This is the leg of a small walking robot that children assemble from a kit. A crank moves it in the middle, a rocker guides it above, and a foot is fixed to it below.

Measured along the leg from the crank pin:

- crank pin at 0 and rocker pin 30 above, both free to turn; shank 7.35, collar and barbs 8.2 across, snapped in from one face;
- foot held flat on the outer face by two press pins, 20 and 40 below, 7.7 across their gripping ribs;
- the foot's rounded end is centred 50 below, and the leg must back it that far;
- the leg moves in a layer 10 thick, between other moving pieces;
- in other models it serves as a long beam on a 10 mm hole grid, and it should fit either way up.

If the drive stalls, the crank pushes sideways with about 8 N. Use is indoors. The yearly need is 100,000.

To fit either way up, the leg must be symmetrical about the crank pin. It reaches 50 mm down, so it also reaches 50 mm up, which gives eleven holes and a length of 109.9 mm.

All holes are alike: a 7.6 mm bore for pins that turn or grip, with an 8.4 mm mouth at each face for collars and barbs. The thickness of 9.8 mm leaves 0.2 mm in the layer.

The worst bending is at the crank pin, 8 × 30 × 50 / 80 = 150 N mm. Counting only the 5.6 mm of full bore length, the two walls beside the hole see about 3 MPa. Injection-moulded polypropylene carries that easily, and it springs round the press pins.

Strength therefore allows deep pockets between the holes. They leave a 1.2 mm web at mid-thickness and thin side walls, so the piece cools evenly and stays straight. The outside has 1 degree of draft from the middle to each face.

CAD program (CadQuery, mm):

```python
"""Leg."""

import cadquery as cq

PITCH = 10
THICK = 9.8  # every kit piece: 0.2 of play from layer to layer
WIDE = 9.9
DRAFT = 1
LAND = 2.8  # what grips is left without draft over this length in each half of the mould
EDGE = 0.25
BORE = 7.6
MOUTH, MOUTH_DEEP, MOUTH_CONE = 8.4, 1.2, 0.4
RING = 10.1  # the wall round each hole
SIDE_WALL = 0.8
POCKET_R, POCKET_WEB, POCKET_DRAFT = 0.35, 1.2, 2
LEG_HOLES = 11


def hole_mouth():
    """(radius, z) from the bore out to the upper face."""
    face = THICK / 2
    return [(BORE / 2 + 0.05, face - (MOUTH_DEEP + MOUTH_CONE)), (MOUTH / 2, face - MOUTH_DEEP), (MOUTH / 2 + 0.03, face), (0, face)]


def kit_hole():
    """The kit's hole: a bore with a wider mouth at each face, for the collars and barbs of the pins."""
    upper = [(BORE / 2, LAND), *hole_mouth()]
    lower = [(r, -z) for r, z in reversed(upper)]
    return cq.Workplane("XZ").polyline(lower + upper).close().revolve(360, (0, 0, 0), (0, 1, 0))


def beam_pocket():
    """The three-cornered pocket between two holes and the side wall."""
    depth = WIDE / 2 - SIDE_WALL
    outline = (
        cq.Sketch()
        .push([(0, depth / 2)])
        .rect(PITCH - 2, depth)
        .reset()
        .push([(-PITCH / 2, 0), (PITCH / 2, 0)])
        .circle(RING / 2, mode="s")
        .reset()
        .vertices()
        .fillet(POCKET_R)
        .reset()
    )
    return (
        cq.Workplane("XY")
        .placeSketch(outline)
        .extrude((THICK - POCKET_WEB) / 2, taper=POCKET_DRAFT)
        .mirror("XY")
        .translate((0, 0, THICK / 2))
    )


def row(count):
    return [((k - (count - 1) / 2) * PITCH, 0) for k in range(count)]


def placed(body, points):
    """A copy of the body at each point."""
    shape = body.val()
    return cq.Workplane("XY").pushPoints(points).eachpoint(lambda loc: shape.moved(loc))


count = LEG_HOLES

half = (
    cq.Workplane("XY")
    .slot2D((count - 1) * PITCH + WIDE, WIDE)
    .extrude(THICK / 2, taper=DRAFT)
    .faces(">Z")
    .edges()
    .fillet(EDGE)
)

# pockets between neighbouring holes, both halves, then the holes
pocket = beam_pocket()
between = row(count - 1)
result = (
    half.cut(placed(pocket, between))
    .cut(placed(pocket.mirror("XZ"), between))
    .mirror("XY", union=True)
    .cut(placed(kit_hole(), row(count)))
)
```
